- Carries the roller that tensions a long drive chain, and lets a fitter set and lock its height.
- Datum: the roller's axis in its lowest position, on the hull's side wall.
- Travel: 65 mm straight up.
- Wall: flat. Two stainless M8 bolts stand out of it, 8.4 mm above the datum and 30 mm to each side; they can't turn or move.
- Roller: on a sleeve of 20 mm, held by an M8 bolt from the inner side; the chain's middle is 26 mm from the wall.
- An axle post begins 42 mm ahead of the datum.
- Load: in reverse the chain's upper run is tight and presses the roller down with up to 2.7 kN, at full height.
- Water and chain oil.
- Two per robot, 40 a year.

The bolts stay put, so the plate has to carry the slots. Each is 9 mm wide with 71 mm between its end centres: the 65 mm of travel and 3 mm spare at each end. They stand 60 mm apart, and the roller's M8 thread lies between them.

Friction has to hold the height, and with chain oil on the faces I can count on no more than 0.10. Two stainless M8 bolts at about 12 kN each would then hold 2.4 kN, against 2.7 kN from the chain: 0.3 kN short, so the plate could slip down in reverse and slacken the chain. I therefore ask the wall's designer to change its two bolts for zinc plated M8 ones of class 8.8, which fit the same slots. Tightened to about 17 kN each, they hold 3.4 kN, 0.7 kN more than the chain's load. That is simpler than a jacking screw, and the chain is set only now and then.

I make the plate 8 mm thick in mild steel, which gives the roller's bolt a full diameter of thread. It measures 92 x 80 mm. The width leaves 5.5 mm of steel outside each slot and still passes the axle post by more than 2 mm. Most of the length lies below the roller, since the slots must reach down as the plate goes up. It is laser cut, tapped and zinc plated.

The model, in CadQuery:

```python
"""Tensioner slider. x runs upward from the roller's axis, y along the hull and z square to the wall."""

import math
import cadquery as cq

CLEAR = {3: 3.4, 4: 4.5, 5: 5.5, 6: 6.6, 8: 9.0, 10: 11.0}
CHAIN_P = 12.7
LINK_H = 11.8
AXLE_Z = 195
LINK_TEETH = 16
pitch_radius = lambda teeth: CHAIN_P / 2 / math.sin(math.pi / teeth)
IDLER_D = 40
IDLER_Y = 127
IDLER_LIFT = 65
IDLER_Z = AXLE_Z + pitch_radius(LINK_TEETH) - LINK_H / 2 - IDLER_D / 2
SLIDER_T = 8
SLIDER_W = 80
SLIDER_ENDS = (-70, 22)
SLIDER_PITCH = 60
SLIDER_BOLT_Z = 210
SLIDER_BOLTS = [(IDLER_Y + k * SLIDER_PITCH / 2, SLIDER_BOLT_Z) for k in (-1, 1)]

low, high = SLIDER_ENDS

slots = (
    cq.Workplane("XY")
    .pushPoints([(z - IDLER_Z - IDLER_LIFT / 2, y - IDLER_Y) for y, z in SLIDER_BOLTS])
    .slot2D(IDLER_LIFT + 6 + CLEAR[8], CLEAR[8])
    .extrude(SLIDER_T)
)
bore = cq.Workplane("XY").circle(8 / 2).extrude(SLIDER_T)

slider = (
    cq.Workplane("XY")
    .box(high - low, SLIDER_W, SLIDER_T, centered=(False, True, False))
    .translate((low, 0, 0))
    .edges("|Z")
    .fillet(6)
    .cut(slots)
    .cut(bore)
)

result = slider
```
